- Sits between a piston rod's shoulder and the piston in a 16 mm bore, carries the magnet that works the position switches, and strikes the front stop.
- From the shoulder: the rod is 7.96 mm in front and 4.98 mm behind; the piston's face lies at 4.3 mm.
- Magnet: a brittle bonded ring, 15.5 x 10 x 2.5, which must take no clamping force. The stack is riveted together.
- An O-ring pocket, 6.6 mm in diameter, opens in the piston's face and has to be covered.
- The front stop is a urethane ring, 14.8 mm outside and 11 mm inside. It delivers 700 N on landing.
- The piston guides in the bore; this part shouldn't.
- 5,000 a year, greased, dry air.

Clamping force has to go round the magnet. I turn a stepped ring whose 9.8 mm step is 2.65 mm long, 0.15 mm more than the magnet's thickness. The piston seats on the step, which also closes the O-ring pocket, and the magnet stays free.

The remaining 1.65 mm is a flange that meets the stop ring. The blow lands at a mean diameter of 12.9 mm, so it bends the flange over a 1.55 mm lever at the step. 700 x 1.55 / (π x 9.8) = 35 N·mm per mm, and 35 x 6 / 1.65² = 77 MPa. 6061-T6 carries that easily, stays light and doesn't short-circuit the magnet's field as steel would.

At 15.8 mm the flange covers the whole stop ring yet runs 0.1 mm clear of the bore. The 5 mm hole is reamed to fit the rod's tail and chamfered at the shoulder. A chromate coat protects it.

The model, in build123d:

```python
"""Magnet spacer. The face on the rod's shoulder at z = 0"""

from build123d import *

LEAD_IN = 0.3
MAGNET_ID = 10
MAGNET_T = 2.5
SPACER_L = 4.3
SPACER_D = 15.8  # its flange strikes the front bumper
STEP_D = MAGNET_ID - 0.2
STEP_L = MAGNET_T + 0.15  # the riveted stack's grip bypasses the brittle magnet
TAIL_HOLE_D = 5


def half_section(*corners):
    """The half section of a round feature, from its (diameter, z) corners."""
    with BuildSketch(Plane.XZ) as section:
        with BuildLine():
            Polyline(*[(d / 2, z) for d, z in corners], close=True)
        make_face()
    return section.sketch


def rims(part, *circles):
    """The round edges of a part at the given (diameter, z)."""
    edges = part.edges().filter_by(GeomType.CIRCLE)
    return [e for d, z in circles for e in edges if abs(2 * e.radius - d) < 1e-4 and abs(e.arc_center.Z - z) < 1e-4]


step_at = SPACER_L - STEP_L
with BuildPart() as spacer:
    revolve(half_section((0, 0), (SPACER_D, 0), (SPACER_D, step_at), (STEP_D, step_at), (STEP_D, SPACER_L), (0, SPACER_L)), Axis.Z)
    Hole(TAIL_HOLE_D / 2)
    chamfer(rims(spacer, (SPACER_D, 0), (STEP_D, SPACER_L), (TAIL_HOLE_D, 0)), LEAD_IN)

result = spacer.part
```
